This base plate joins the two axles of a robot vehicle to the cabinet above. Datum: base centre at floor level, x along travel, y across.

- Top face at z = 41, inside a bumper band 648 x 622 mm, corner radius 72.
- Wheels Ø150 x 66 at (±205, ±243), axles at z = 75; they come off sideways.
- Gearmotors 60 mm square, from y = ±198 in to ±22. Axle legs 104 wide, y = ±192 to ±204, reach down to z = 43. The +x axle rocks ±2° about y = 0.
- Axle stands with tenons 12 x 20, 7 long, at x = ±163 and ±247, y = ±30. Those at x = ±163 have wings, 12 thick, that stand on the plate out to y = ±186 and take up the posts' load.
- Four M10 posts at (±130, ±180) bring 2.3 kN and 265 N m in all.
- M5 points: bumper (±308, ±100), (0, ±295); dampers (280, ±100), (280, ±124).
- M4 points: 61 mm either side, in y, of (±60, ±85) and (20, -230).
- 40 a year.

Everything meets on one plane, so a flat 8 mm plate of S235 does the job: laser-cut, then tapped. The M4 tap holes, Ø3.3, are too small to laser in 8 mm plate and are drilled. The 7 mm tenons end 1 mm inside it, which leaves room for a weld from below. Their slots are 12.5 x 20.4 mm.

The outline is 644 x 618 mm, 2 mm clear of the bumper band. At the top face a wheel is 134 mm wide; its opening is 148 mm and runs out through the edge, so the wheel slides off sideways. When the rocking axle dips a wheel by 2°, the wheel is 142 mm wide there. An opening of 144 mm would leave it only 1 mm a side, which the play in slots, pivot and motor screws can use up; 148 mm leaves 3 mm a side.

The rocking axle sets the other openings. At y = 204 its leg drops 7 mm, from z = 43 to below the plate's top, so it gets a window 112 mm wide. The gearmotor's underside is at z = 45. Inside y = 70 it drops at most 2.4 mm and stays 1.5 mm clear; from there outward the plate is cut away 64 mm wide. Both axles get the same openings.

Posts pass their screws through Ø11 holes. Five further windows have rounded corners.

The part in build123d (millimetres):

```python
"""Chassis."""

from collections import namedtuple
from build123d import *

PITCH = {2: 0.4, 2.5: 0.45, 3: 0.5, 4: 0.7, 5: 0.8, 6: 1, 8: 1.25, 10: 1.5}  # metric coarse
CLEAR = {2: 2.4, 2.5: 2.9, 3: 3.4, 4: 4.5, 5: 5.5, 6: 6.6, 8: 9, 10: 11}  # ISO 273, medium
DOWN = (Align.CENTER, Align.CENTER, Align.MAX)
Holes = namedtuple("Holes", "face spots d depth blind", defaults=[False])  # the face looks out of the metal


def grid(xs, ys):
    return [(x, y) for x in xs for y in ys]


def both(size):
    return -size, size


def top_at(z):
    return Plane.XY.offset(z)


def under(z):
    """A face that looks down; its y runs against the piece's."""
    return Plane((0, 0, z), x_dir=(1, 0, 0), z_dir=(0, 0, -1))


def flipped(spots):
    return [(x, -y) for x, y in spots]


HALF_X, HALF_Y, CORNER_R = 325, 312, 73
FRONT = Plane((0, -HALF_Y, 0), x_dir=(1, 0, 0), z_dir=(0, -1, 0))  # outer faces: x to the right, y up
RIGHT = Plane((HALF_X, 0, 0), x_dir=(0, 1, 0), z_dir=(1, 0, 0))
REAR = Plane((0, HALF_Y, 0), x_dir=(-1, 0, 0), z_dir=(0, 1, 0))
LEFT = Plane((-HALF_X, 0, 0), x_dir=(0, -1, 0), z_dir=(-1, 0, 0))
CHASSIS_Z, CHASSIS_T, CHASSIS_INSET = 33, 8, 3
CHASSIS_TOP = CHASSIS_Z + CHASSIS_T
TAB_HOLE = 17
TAB_PLACES = [face.location * Plane((u, CHASSIS_Z, 0), x_dir=(0, 0, -1), z_dir=(0, 1, 0)).location for face, spots in ((RIGHT, both(100)), (LEFT, both(100)), (FRONT, [0]), (REAR, [0])) for u in spots]
WHEEL_D = 150
AXLE_X = 205
WHEEL_Y = 243
BRIDGE_W = 104
BRIDGE_Y = 198
CHEEK_T = 4
GEARBOX = 60
MOTOR_PLATE_T = 6
MOTOR_WINDOW_Y = 70
STAND_T = 12
STAND_X = 42
TENON_Y = both(30)
TENON_W = 20
TENON_PLAY = (0.5, 0.4)
WING_Y = 186
DAMPER_Y = 112
LINING_T = 3
BLADE_SCREWS = grid([16], both(12))
BLADE_X = AXLE_X + BRIDGE_W / 2 + CHEEK_T + LINING_T
POST_SPOTS = grid(both(130), both(180))
DRIVE_SPOTS, DRIVE_SIZE = grid(both(60), both(85)), (76, 110, 36)
MONITOR_AT = (20, -230)  # the wheels' speed monitor has the case of a drive
FLANGE_W = 12
CHASSIS_HOLES = Holes(top_at(CHASSIS_TOP), [(x, y + v) for x, y in [*DRIVE_SPOTS, MONITOR_AT] for v in both(DRIVE_SIZE[1] / 2 + FLANGE_W / 2)], 4, CHASSIS_T)
CARRIER_HOLES = Holes(under(CHASSIS_Z), flipped([tuple((place * Pos(TAB_HOLE, 0, 0)).position)[:2] for place in TAB_PLACES]), 5, CHASSIS_T)
BLADE_HOLES = Holes(top_at(CHASSIS_TOP), [(BLADE_X + u, y + v) for y in both(DAMPER_Y) for u, v in BLADE_SCREWS], 5, CHASSIS_T)


def drill(face, spots, d, depth):
    with Locations(face), Locations(*spots):
        Cylinder(d / 2, depth, align=DOWN, mode=Mode.SUBTRACT)


def tap(holes):
    """Threads stand at their major diameter; a blind hole's tap drill goes two pitches deeper."""
    drill(holes.face, holes.spots, holes.d, holes.depth)
    if holes.blind:
        drill(holes.face, holes.spots, holes.d - PITCH[holes.d], holes.depth + 2 * PITCH[holes.d])


def pierce(spots, d):
    """Round holes in the sketch at hand."""
    with Locations(*spots):
        Circle(d / 2, mode=Mode.SUBTRACT)


def window(at, size, radius=1):
    with Locations(at):
        RectangleRounded(*size, radius, mode=Mode.SUBTRACT)


def plan(inset=0, mode=Mode.ADD):
    """The outline that base and cabinet share."""
    RectangleRounded(2 * (HALF_X - inset), 2 * (HALF_Y - inset), CORNER_R - inset, mode=mode)


with BuildPart() as chassis:
    with BuildSketch(top_at(CHASSIS_Z)) as outline:
        plan(CHASSIS_INSET)
        for x, side in grid(both(AXLE_X), both(1)):
            window((x, side * HALF_Y), (WHEEL_D - 2, 2 * (HALF_Y - BRIDGE_Y - MOTOR_PLATE_T + 2)), 8)  # open, so that a wheel comes off sideways; wide enough for one that dips by 2 degrees
            window((x, side * BRIDGE_Y), (BRIDGE_W + 8, 2 * (BRIDGE_Y - WING_Y - 2)), 4)
            window((x, side * (MOTOR_WINDOW_Y + WHEEL_Y) / 2), (GEARBOX + 4, WHEEL_Y - MOTOR_WINDOW_Y), 8)
        fillet([corner for corner in outline.vertices() if abs(corner.Y) > WHEEL_Y], 3)
        for y in both(230):
            window((0, y), (200, 110), 20)
        for x in both(290):
            window((x, 0), (40, 150), 10)
        window((0, 0), (220, 28), 10)
        with Locations(*grid([x + u for x in both(AXLE_X) for u in both(STAND_X)], TENON_Y)):
            Rectangle(STAND_T + TENON_PLAY[0], TENON_W + TENON_PLAY[1], mode=Mode.SUBTRACT)
        pierce(POST_SPOTS, CLEAR[10])
    extrude(amount=CHASSIS_T)
    tap(CHASSIS_HOLES)
    tap(CARRIER_HOLES)
    tap(BLADE_HOLES)

result = chassis.part
```
